This plate sets the stroke of a piston pump by tilting from 18° to half a degree past square. Datum O is on its centreline, 9.5 mm behind the running face; x points up, z backwards, square to the face.

- Nine 22 mm slippers run on the face, centres 34 to 35.8 mm from O, pressing with up to 30 kN, mostly on one side.
- Two lined shells, 38 mm inside radius, 31.5 to 42 mm either side, about a pivot at x 3, z -0.5.
- Plunger ball, 10 mm, centred at x 55, z -9.5, pushing up to 9.6 kN.
- Return spring, 24 mm outside and 18.4 inside, pressing backwards with up to 230 N. Its front end stays 51 mm above the shaft's axis; at full tilt the whole spring is parallel to the shaft.
- Housing stops, 12 mm across, at x 38, 19.5 mm either side, 32.3 mm in front of O with the plate square.
- A shaft passes through, up to 30 mm across. From 33 to 44 mm in front of O it widens from 26 to 41.
- A ball guide round the shaft, a sphere of 21.5 mm radius about O, reaches up to 8.5 mm into the plate's hole.
- 2,000 a year.

The slippers sweep out to 46.8 mm and in to 23, so the running face is 98 mm across with a 44.6 mm hole. Nothing stands above it, so a wheel can grind it flat. The opening widens towards the front, away from the running face, to clear the shaft at full tilt.

I cast it in alloy steel, because arm, journals and spring seat would waste much of a billet. It is then milled, hardened and ground. The plate is 20.5 mm thick. The journals are half-moons, open at the sides for grinding. Shoulders 2 mm high run between the shells with 0.1 mm each side and keep the plate central. No wheel can grind a sharp corner between journal and shoulder, and even a radius of 0.3 mm left there would lift the plate onto the shells' edges. So each journal has a groove 1 mm wide and 0.3 mm deep at the foot of its shoulder, where the wheel runs out. The shells still bear on 9.6 of their 10.5 mm width.

While the plate swings 18.5° from full tilt, the spring's seat drops 5 mm towards the shaft and draws the spring's end along by some 3.5 mm, so that the spring leans about 4°. A flat seat would cock it, so its seat is a roof with a ridge of 3 mm radius on which its end rocks. A tapered spigot keeps it in place. Two small pads meet the stops, and a hollow in the arm takes the plunger.

CAD program (FreeCAD, mm):

```python
"""Swashplate."""

import FreeCAD as App
import Part
from FreeCAD import Vector
from math import cos, radians, tan

DRAFT = 1.5
STOP_X = 19.5
STOP_Z = 38
STOP_PAD_R = 4
TILT = 18
BALLS_Y = 80
SOLE = -9.5
PIVOT_Z = 3  # the pivot lies above the axis, so that the pistons' thrust turns the plate towards full stroke
PIVOT_SHIFT = PIVOT_Z * tan(radians(TILT / 2))  # the plate is then centred on the shaft at both ends of its swing
SWASH_R, SWASH_BACK, SWASH_BORE, STOP_PAD, JOURNAL_R, JOURNAL_HALF = 49, -30, 44.6, -32, 38, 26
SHELL_X = (31.5, 42)
CHEEK, RIM = SHELL_X[0] - 0.1, (27.5, 2)  # the shoulders beside the journals run between the shells; their rim's inner side and height
JOURNAL_GROOVE = (1, 0.3)  # width and depth, at the foot of each shoulder, where the grinding wheel runs out
SOCKET_AT = Vector(55, 0, SOLE)
ARM_END = 62
PLUNGER_R = 5
BIAS_Z, BIAS_Y = 51, (9, 69)
ROCKER_R, BIAS_ROOM, SPIGOT, SPIGOT_ROOT = 3, (16.5, 13.5, 9), (6.5, 8.5, 10), -21.5  # its seat's ridge; cones round it and inside it: radii, height

PIVOT = Vector(PIVOT_Z, 0, -PIVOT_SHIFT)
ROCKER = App.Rotation(Vector(0, 1, 0), TILT).multVec(
    Vector(BIAS_Z, 0, BIAS_Y[1] + ROCKER_R - BALLS_Y)
)


def prism(points, travel):
    return Part.Face(Part.makePolygon(points + points[:1])).extrude(travel)


def rocker():
    """The bias spring's seat is a roof. At full stroke the spring stands on one flank; as the plate swings, it rocks on the ridge and isn't cocked."""
    ridge, rise = ROCKER.z - ROCKER_R / cos(radians(TILT)), ARM_END * tan(radians(TILT))
    left, right = ROCKER.x - ARM_END, ROCKER.x + ARM_END
    outline = [(right, ridge + rise), (right, 0), (left, 0), (left, ridge + rise), (ROCKER.x, ridge)]
    roof = prism([Vector(x, SWASH_R, z) for x, z in outline], Vector(0, -2 * SWASH_R, 0))
    ridge_edge = min(roof.Edges, key=lambda edge: edge.CenterOfMass.z)
    return roof.makeFillet(ROCKER_R, [ridge_edge])


def rounded_block(x, y, length, width, radius, height):
    """A block that hangs from the running face, with round corners and drafted sides."""
    foot, inset = SOLE - height, height * tan(radians(DRAFT))
    half_x, half_y = length / 2, width / 2
    core_x, core_y = half_x - radius, half_y - radius
    across = prism(
        [
            Vector(x - half_x, y - core_y, SOLE),
            Vector(x + half_x, y - core_y, SOLE),
            Vector(x + half_x - inset, y - core_y, foot),
            Vector(x - half_x + inset, y - core_y, foot),
        ],
        Vector(0, 2 * core_y, 0),
    )
    along = prism(
        [
            Vector(x - core_x, y - half_y, SOLE),
            Vector(x - core_x, y + half_y, SOLE),
            Vector(x - core_x, y + half_y - inset, foot),
            Vector(x - core_x, y - half_y + inset, foot),
        ],
        Vector(2 * core_x, 0, 0),
    )
    corners = []
    for i, (sx, sy) in enumerate(((1, 1), (-1, 1), (-1, -1), (1, -1))):
        centre = Vector(x + sx * core_x, y + sy * core_y, foot)
        corner = Part.makeCone(radius - inset, radius, height, centre, Vector(0, 0, 1), 90)
        corners.append(corner.rotated(centre, Vector(0, 0, 1), 90 * i))
    return across.multiFuse([along] + corners).removeSplitter()


def cone_below(radius1, radius2, height):
    """A cone that hangs from the root of the spigot."""
    return Part.makeCone(radius1, radius2, height, Vector(ROCKER.x, 0, SPIGOT_ROOT - height))


def swash_casting():
    """The origin is datum O; z is square to the running face and points backwards, and x points up to the arm. The plate's own back, SWASH_BACK, faces forwards."""
    thickness = SOLE - SWASH_BACK
    body = Part.makeCone(
        SWASH_R - thickness * tan(radians(4)), SWASH_R, thickness, Vector(0, 0, SWASH_BACK)
    )

    # arm, with the bias spring's seat and spigot
    arm_tip = prism(
        [
            Vector(ARM_END - 10, -50, SOLE - 31),
            Vector(ARM_END + 10, -50, SOLE - 31),
            Vector(ARM_END + 10, -50, SOLE + 29),
        ],
        Vector(0, 100, 0),
    )
    seat = rocker()
    arm = rounded_block(ARM_END - 15, 0, 30, 27, 9, 25).common(seat).cut(arm_tip)
    body = body.fuse(arm).removeSplitter()
    body = body.cut(cone_below(*BIAS_ROOM).cut(seat)).fuse(cone_below(*SPIGOT))

    # journals and stop pads
    journal_y = (RIM[0] + SHELL_X[1] + 1) / 2
    rim = Part.makeCylinder(
        JOURNAL_R + RIM[1], 100, PIVOT - Vector(0, 50, 0), Vector(0, 1, 0)
    )
    for y in (-journal_y, journal_y):
        journal = rounded_block(0, y, 2 * JOURNAL_HALF + 1, SHELL_X[1] + 3 - RIM[0], 3, 32)
        body = body.fuse(journal.common(rim))
    for y in (-STOP_X, STOP_X):
        pad = Part.makeCone(STOP_PAD_R, STOP_PAD_R + 0.5, 6, Vector(STOP_Z, y, STOP_PAD))
        body = body.fuse(pad)
    body = body.removeSplitter()

    # the shaft's opening, wider in front for the tilt
    opening = Part.makeLoft(
        [
            Part.Wire(Part.makeCircle(r, Vector(x, 0, z), Vector(0, 0, 1)))
            for x, z, r in ((0, SOLE + 2, 20.3), (-5, SWASH_BACK - 1, 26))
        ],
        True,
    )
    return body.cut(opening)


def ring(side, radius, width):
    """The room round a journal, from its shoulder outwards."""
    foot, outwards = PIVOT + Vector(0, side * CHEEK, 0), Vector(0, side, 0)
    return Part.makeCylinder(60, width, foot, outwards).cut(
        Part.makeCylinder(radius, width, foot, outwards)
    )


part = swash_casting().cut(
    Part.makeCylinder(SWASH_BORE / 2, 2 * SWASH_R, Vector(0, 0, -SWASH_R))
)
for side in (-1, 1):
    part = part.cut(ring(side, JOURNAL_R, 60 - CHEEK))
    part = part.cut(ring(side, JOURNAL_R - JOURNAL_GROOVE[1], JOURNAL_GROOVE[0]))
part = part.cut(Part.makeSphere(PLUNGER_R, SOCKET_AT))

result = part.removeSplitter()
Part.show(result)
```
